Design the housing that joins a robot's wrist to its force sensor. The datum is the tool face; heights run toward the arm.

- Tool plate: Ø63, back at 7.5 mm. Its Ø21.8 boss rises to 15.5 mm and carries a 1.5 mm O-ring on a Ø20 root at 9 to 11 mm. The plate moves slightly and must touch only the O-ring.
- Tool screws or a pin may stick through the plate at radius 25 mm: 45°, 135°, 180°, 225°, 315°.
- Sensing disc: Ø52.96, 4 mm thick, seated at 15.5 mm outside radius 20 mm, free inside it. M3 screws at radius 23.25 mm, every 60° from 30°; a Ø3 dowel at 60°, 4 mm deep; stud ends 2 mm deep at 105°, 225°, 345°.
- Wrist spigot: Ø55.96, from 46.6 mm down to its seat at 37.4 mm; six radial M3 screws, every 60° from 30°, 4.5 mm below its upper end, under an 8 mm rubber band.
- M8 socket at 180°, height 21.5 mm, with a Ø10 collar and 4 mm of thread behind it.
- 10 N·m; IP54; 3,000 a year.

The body must hold the sensing disc firmly without touching the moving tool plate. It is turned from 6061-T6 at Ø63, flush with the plate, and then drilled and milled.

Its lower face is at 7.9 mm, 0.4 mm clear of the plate. The Ø22.4 centre hole clears the boss by 0.3 mm and squeezes the O-ring from 1.5 to 1.2 mm. Five Ø7 reliefs, 2.5 mm deep, keep a long tool screw from bridging the gap and spoiling the reading. Their floor is 10.4 mm from the tool face, so a tool screw may enter by 10 mm at most.

The disc seats on a ring from radius 20 to 26.5 mm. Inside it the floor drops 0.5 mm, so the disc can bend. The M3 holes are blind, because they lie outside the O-ring and would leak if drilled through.

The Ø53 room above leaves a 5 mm wall. A spot-faced flat gives the M8 socket a square seat and 4 mm of thread. The flat is 30.8 mm from the axis, which keeps the thread's end 0.32 mm from the disc's rim. At 30.5 mm only 0.02 mm would be left, and ordinary tolerances could press the thread on the disc. The Ø56 wrist socket has countersunk holes in a 1 mm groove, which the rubber band covers.

The model, in CadQuery:

```python
"""Sensor body."""

import math
import cadquery as cq

TOOL_REACH = 92.1
PITCH = {2: 0.4, 2.5: 0.45, 3: 0.5, 4: 0.7, 6: 1, 8: 1, 12: 1}
CLEARANCE = {2: 2.4, 2.5: 2.9, 3: 3.4, 4: 4.5, 6: 6.6}
SUNK_HEAD, SUNK_RIM, SUNK_BY = {3: 5, 4: 7}, 0.2, 0.1  # small heads, as the countersinks of DIN 965 would cut into the walls of the flat rings' grooves
SINK = {d: round(head + 2 * (SUNK_RIM + SUNK_BY), 1) for d, head in SUNK_HEAD.items()}
GROOVE = 1
SCREW_EDGE, SPIGOT_SHORT = 1.5, 0.2  # screw diameters to the socket's mouth and to the spigot's end; a tube stops short of the ledge


def polar(r, degrees):
    return r * math.cos(math.radians(degrees)), r * math.sin(math.radians(degrees))


def spaced(count):
    """Even angles that straddle the x axis."""
    return [360 * (k + 0.5) / count for k in range(count)]


class Seam:
    """A socket that takes a spigot and radial countersunk screws under a flat ring. z = 0 is its mouth; it runs down."""

    def __init__(self, r, socket, band, screw, count):
        self.r, self.socket, self.band, self.screw, self.count = r, socket, band, screw, count
        self.edge = SCREW_EDGE * screw
        self.groove, self.depth = r - GROOVE, 2 * self.edge + SPIGOT_SHORT


class JointSize:
    """One size of joint: its seam, and how far its output's mouth lies from the port's axis."""

    def __init__(self, seam, out):
        self.seam, self.out = seam, out


SMALL = JointSize(seam=Seam(r=31.5, socket=28, band=8, screw=3, count=6), out=45.5)
TOOL_CIRCLE = 50
TOOL_PLATE = 7.5
TOOL_TOP = TOOL_REACH - SMALL.out
SOCKET_Z = 21.5
SOCKET_FLAT = 30.8  # keeps the end of the socket's thread off the flexure's rim
SENSOR_GAP = 0.4
BOSS_D = 21.8
BOSS_PLAY = 0.3
FLEXURE_Z = 15.5
FLEXURE_R = 26.5
SPOKE_TO = 20
FLEXURE_CIRCLE = 46.5
RING_SCREW_ANGLES = range(30, 360, 60)
TOOL_POST_ANGLES = (105, 225, 345)
FLEXURE_THREAD = 5
SENSOR_PIN = 3
SENSOR_PIN_HOLE = 4.6
RIM_PIN_ANGLE = 60
RELIEF_D, RELIEF = 7, 2.5


def tap_drill(d):
    return round(d - PITCH[d], 2)


def drill_depth(d, thread):
    return thread + 2 * PITCH[d]


def around(r, angles, z):
    """A workplane at height z with a point at each angle."""
    return cq.Workplane("XY", origin=(0, 0, z)).pushPoints([polar(r, a) for a in angles])


def blind_hole(d, depth):
    """Down from the origin, ending in the drill's point."""
    return (
        cq.Workplane("XZ")
        .polyline([(0, 0), (d / 2, 0), (d / 2, -depth), (0, -depth - 0.3 * d)])
        .close()
        .revolve(360, (0, 0), (0, 1))
        .val()
    )


def sunk_hole(seam, mouth):
    """The cutter of the screw hole on the x axis."""
    sink, hole = SINK[seam.screw] / 2, CLEARANCE[seam.screw] / 2
    depth = seam.groove - seam.socket + 0.5
    return (
        cq.Workplane("XY", origin=(seam.groove, 0, mouth - seam.edge))
        .polyline([(-depth, 0), (-depth, hole), (hole - sink, hole), (0.1, sink + 0.1), (0.1, 0)])
        .close()
        .revolve(360, (0, 0), (1, 0))
    )


def sensor_body_profile():
    seam, top, low, way = SMALL.seam, TOOL_TOP, TOOL_PLATE + SENSOR_GAP, BOSS_D / 2 + BOSS_PLAY
    ledge = top - seam.depth
    return [
        (way, low + 0.5), (way + 0.5, low),
        (seam.r - 0.3, low), (seam.r, low + 0.3),
        (seam.r, top - seam.band), (seam.groove, top - seam.band), (seam.groove, top),
        (seam.socket + 0.3, top), (seam.socket, top - 0.3),
        (seam.socket, ledge), (FLEXURE_R + 0.3, ledge), (FLEXURE_R, ledge - 0.3),
        (FLEXURE_R, FLEXURE_Z), (SPOKE_TO, FLEXURE_Z), (SPOKE_TO - 0.5, FLEXURE_Z - 0.5),
        (way + 0.3, FLEXURE_Z - 0.5), (way, FLEXURE_Z - 0.8),  # inside
    ]


TOOL_HOLE_ANGLES = [*spaced(4), 180]  # four threads and the pin hole


def make_sensor_body():
    body = cq.Workplane("XZ").polyline(sensor_body_profile()).close().revolve(360, (0, 0), (0, 1))

    screw_hole = sunk_hole(SMALL.seam, TOOL_TOP)
    for a in spaced(SMALL.seam.count):
        body = body.cut(screw_hole.rotate((0, 0, 0), (0, 0, 1), a))

    # blind, as they lie outside the O-ring
    ring_screws = around(FLEXURE_CIRCLE / 2, RING_SCREW_ANGLES, FLEXURE_Z)
    body = body.cut(ring_screws.eachpoint(blind_hole(tap_drill(3), drill_depth(3, FLEXURE_THREAD))))
    body = body.cut(ring_screws.circle(3 / 2).extrude(-FLEXURE_THREAD))

    # room for the ends of the posts' studs
    posts = around(FLEXURE_CIRCLE / 2, TOOL_POST_ANGLES, FLEXURE_Z)
    body = body.cut(posts.eachpoint(blind_hole(CLEARANCE[3], RELIEF)))

    rim_pin = around(FLEXURE_CIRCLE / 2, [RIM_PIN_ANGLE], FLEXURE_Z)
    body = body.cut(rim_pin.eachpoint(blind_hole(SENSOR_PIN, SENSOR_PIN_HOLE)))

    # a long tool screw or pin must not bridge the sensor
    tool_holes = around(TOOL_CIRCLE / 2, TOOL_HOLE_ANGLES, TOOL_PLATE + SENSOR_GAP)
    body = body.cut(tool_holes.circle(RELIEF_D / 2).extrude(RELIEF))

    m8_seat = cq.Workplane("YZ", origin=(-SOCKET_FLAT, 0, SOCKET_Z))
    return body.cut(m8_seat.circle(4).extrude(6)).cut(m8_seat.circle(5.5).extrude(-2))


result = make_sensor_body()
```
